Six power transistors of a small motor driver give off 5 W together and need cooling without a fan. The driver stands loose on a bench at 25 °C, on this part.

Count from the middle of the upper face, x across and y along. Two soft pads, 38 x 18 mm, lie on that face at y = 9.5 and y = -24.3 and carry the transistors. The circuit board above is 50 x 85 mm. M3 screws hold it at x = ±21, y = ±38.2, and at x = ±6.05, y = -6.4. They reach up to 4.4 mm below the face and squeeze the pads. The whole driver must stay within 60 x 100 mm, and this part may be 20 mm high. We need 300 a year.

Five watts call for surface, not mass. A finned 6063-T6 profile, sawn to 85 mm, gives it with little machining: six M3 threads are added, and the two outer fins, extruded 5 mm longer than the rest, are milled back between the feet. Such a profile needs its own die. The width is the board's 50 mm.

Above its feet the section is 14 mm high: a 4 mm base and nine fins, 1.6 mm thick at 6.05 mm pitch, with 2 mm radii at their roots. That makes about 19,000 mm² of surface. With air moving along all of it, at 5 W/m²K, the rise is 5 / (0.019 x 5) = 53 K. But if the fins stand on the bench, it closes the channels below, so air enters only at their ends and hardly moves, and about 15,000 mm² of the surface lie in them. The part then gets hotter than that. So it has four feet, 5 mm high and 8 mm long, under its corners to let air in from below. That makes it 19 mm high. The base still roofs the channels, and the warm air has to leave by their ends, so the rise may yet exceed 53 K and has to be tested.

Even 53 K means 78 °C, and bare metal burns at a brief touch from about 65 °C. So a hot-surface label, 12 mm high and good for 120 °C, is stuck on the outside of both outer fins. The model below leaves the labels out.

The threads are cut 6 mm deep, but the screws grip mainly in the 4 mm base. The two middle ones stand over fins; the corner ones open into channels.

The part in FreeCAD (millimetres):

```python
"""Heat sink. Here z counts from the fins' tips, so the upper face is at z = 14 and the feet end at z = -5; x and y are as in the brief.
A hot-surface label goes on the outside of both outer fins."""

import FreeCAD as App
import Part
from FreeCAD import Vector

M3_CORE = 2.5
MOUTH = 0.3  # a thread's mouth is countersunk so much wider
BOARD_W = 50
BOARD_L = 85
SINK_H, SINK_BASE, FINS, FIN_T, FIN_ROOT = 14, 4, 9, 1.6, 2
FOOT_H, FOOT_L = 5, 8  # they let air into the channels from below
FIN_PITCH = (BOARD_W - FIN_T) / (FINS - 1)
BUS_Y = -6.4
CORNER_SCREWS = [(x, y) for x in (-21, 21) for y in (-38.2, 38.2)]
MIDDLE_SCREWS = [(x, BUS_Y) for x in (-FIN_PITCH, FIN_PITCH)]
SINK_THREAD = 6
SINK_DRILL = 7


def rounded_face(corners):
    """Face within square corners, each given as (point, radius)."""
    arcs = []
    for i, (p, r) in enumerate(corners):
        before = corners[i - 1][0]
        after = corners[(i + 1) % len(corners)][0]
        a = p + (before - p).normalize() * r
        b = p + (after - p).normalize() * r
        centre = a + b - p
        middle = centre + (p - centre).normalize() * r
        arcs.append((a, middle, b))
    edges = []
    for i, (a, middle, b) in enumerate(arcs):
        edges.append(Part.LineSegment(arcs[i - 1][2], a).toShape())
        edges.append(Part.Arc(a, middle, b).toShape())
    return Part.Face(Part.Wire(edges))


section = []
for i in range(FINS):
    x = (i - (FINS - 1) / 2) * FIN_PITCH
    left, right = x - FIN_T / 2, x + FIN_T / 2
    root = (SINK_H - SINK_BASE, FIN_ROOT)
    top = (SINK_H, 0.4)
    tip = (-FOOT_H if i in (0, FINS - 1) else 0, 0.4)  # only the outer fins reach down to the feet
    for px, (pz, r) in (
        (left, top if i == 0 else root),
        (left, tip),
        (right, tip),
        (right, top if i == FINS - 1 else root),
    ):
        section.append((Vector(px, -BOARD_L / 2, pz), r))
sink = rounded_face(section).extrude(Vector(0, BOARD_L, 0))

for x in (-BOARD_W / 2, BOARD_W / 2):  # the outer fins are milled back between the feet
    sink = sink.cut(Part.makeBox(4 * FIN_T, BOARD_L - 2 * FOOT_L, SINK_H,
                                 Vector(x - 2 * FIN_T, FOOT_L - BOARD_L / 2, -SINK_H)))

for x, y in CORNER_SCREWS + MIDDLE_SCREWS:
    thread = Part.makeCylinder(3 / 2, SINK_THREAD, Vector(x, y, SINK_H - SINK_THREAD))
    mouth = Part.makeCone(3 / 2, (3 + MOUTH) / 2, MOUTH / 2, Vector(x, y, SINK_H - MOUTH / 2))
    drill = Part.makeCylinder(M3_CORE / 2, SINK_DRILL, Vector(x, y, SINK_H - SINK_DRILL))
    sink = sink.cut(thread).cut(mouth).cut(drill)

result = sink
Part.show(result)
```
